This is the metal socket of a servo motor's cable connector. It is fixed in an aluminium elbow's 30 mm bore, 8 mm deep, and stands about 18.5 mm out of the elbow's face, which is the datum. The cable's plug slides over a 30.5 mm outside; its four claws, 90° apart and the first 28° anticlockwise from the key as one looks into the mouth, close to 14.75 mm from the axis between 7.8 and 13.2 mm out, and its key runs with a little play in a keyway 3 mm wide, whose floor is 14.2 mm from the axis. From the mouth comes a contact insert with a 26.9 mm collar, lying from 2 mm inside the face to 1.5 mm outside, and a 24.4 mm tail with an O-ring; a 1.2 mm snap ring that springs to 28.6 mm holds it, and its earth spring rubs on the bore. The insert's own key, 2.9 mm wide and reaching 14.1 mm from the axis, lies in the same keyway from 3.2 to 8 mm out, and its live pins end 3 mm inside the mouth. Plugging is by hand, indoors, and 10,000 are needed a year.

The earth spring needs a surface that stays conductive, and the plug needs one that wears well. Nickel-plated brass gives both, and C360 cuts fast. Starting from tube saves boring out most of a solid bar.

The bore is 27 mm from the mouth and narrows to 24.5 at 2 mm below the face. That shoulder stops the insert's collar, and the narrow part seals on its tail. The snap ring's groove would thin the wall just outside the elbow, so a 31.3 mm collar stands over it and keeps 1.35 mm.

Four flats, 0.5 mm deep, take the claws. The keyway is broached from the mouth down to the snap ring's groove and leaves about 1 mm of wall, or 0.7 where it passes under the narrow groove outside. The flats begin clear of it, so the two cuts never meet.

The shank is 30.08 mm across, a press fit of 0.08 in the elbow, with a tapered end to start it straight.

CAD program (CadQuery, mm):

```python
"""Barrel."""

import cadquery as cq

LEAD = 0.5  # lead-in chamfers
BARREL_FIT = 0.08
RING_PLAY = 0.1
INSERT_RING, INSERT_RING_Z = (25.4, 28.6, 1.2, 9), 1.5
ELBOW_D = 37
BARREL_D, BARREL_L, COLLAR_RING_D, COLLAR_RING_L = 30.5, 18.5, 31.3, 3
BEAD_AT, BEAD_W, BARREL_GROOVE_W, BARREL_GROOVE_D = 6.6, 1.2, 0.9, 29.9
FLAT_AT, FLAT_L, FLAT_DEPTH, FLAT_ANGLE = 7.8, 5.4, 0.5, 28
SHANK_D, SHANK_L, MOUTH_BORE, WAIST_BORE, WAIST_Z = 30, 8, 27, 24.5, -2
POLARISER_W, POLARISER_R = 3, 14.2


def annulus(bore, d, z=0):
    return cq.Workplane("XY", origin=(0, 0, z)).circle(d / 2).circle(bore / 2)


BARREL_OUTSIDE = [(BARREL_D / 2 - 0.3, BARREL_L), (BARREL_D / 2, BARREL_L - 0.3), (BARREL_D / 2, BEAD_AT + BEAD_W),
                  (COLLAR_RING_D / 2, BEAD_AT + BEAD_W - 0.4), (COLLAR_RING_D / 2, 0)]
BARREL_SHANK = [(SHANK_D / 2 - 0.3, -SHANK_L), ((SHANK_D + BARREL_FIT) / 2, 1 - SHANK_L), ((SHANK_D + BARREL_FIT) / 2, 0)]
BARREL_BORE = [(MOUTH_BORE / 2 + LEAD, BARREL_L), (MOUTH_BORE / 2, BARREL_L - LEAD), (MOUTH_BORE / 2, WAIST_Z),
               (WAIST_BORE / 2 + 0.3, WAIST_Z), (WAIST_BORE / 2, WAIST_Z - 0.6), (WAIST_BORE / 2, -SHANK_L)]
INSERT_GROOVE_TOP = INSERT_RING_Z + INSERT_RING[2] + RING_PLAY

groove_z = BEAD_AT - BARREL_GROOVE_W
barrel = (
    cq.Workplane("XZ")
    .polyline(BARREL_OUTSIDE + BARREL_SHANK[::-1] + BARREL_BORE[::-1])
    .close()
    .revolve(360, (0, 0, 0), (0, 1, 0))
    .cut(annulus(BARREL_D, ELBOW_D, COLLAR_RING_L).extrude(groove_z - COLLAR_RING_L))
    .cut(annulus(BARREL_GROOVE_D, ELBOW_D, groove_z).extrude(BARREL_GROOVE_W))
)
# four flats take the quick-lock claws of the cable's plug
flats = (
    cq.Workplane("XY", origin=(0, 0, FLAT_AT))
    .polarArray(BARREL_D / 2 - FLAT_DEPTH, FLAT_ANGLE, 360, 4)
    .box(2, 12, FLAT_L, centered=(False, True, False))
)
barrel = barrel.cut(flats)
barrel = barrel.cut(annulus(*INSERT_RING[:2], INSERT_RING_Z).extrude(INSERT_GROOVE_TOP - INSERT_RING_Z))
# the keyway runs in from the mouth: it turns the plug right 3 before any live pin meets, and clocks the insert
keyway = cq.Workplane("XY", origin=(0, 0, INSERT_GROOVE_TOP)).box(
    POLARISER_R, POLARISER_W, BARREL_L, centered=(False, True, False)
)
barrel = barrel.cut(keyway)

result = barrel
```
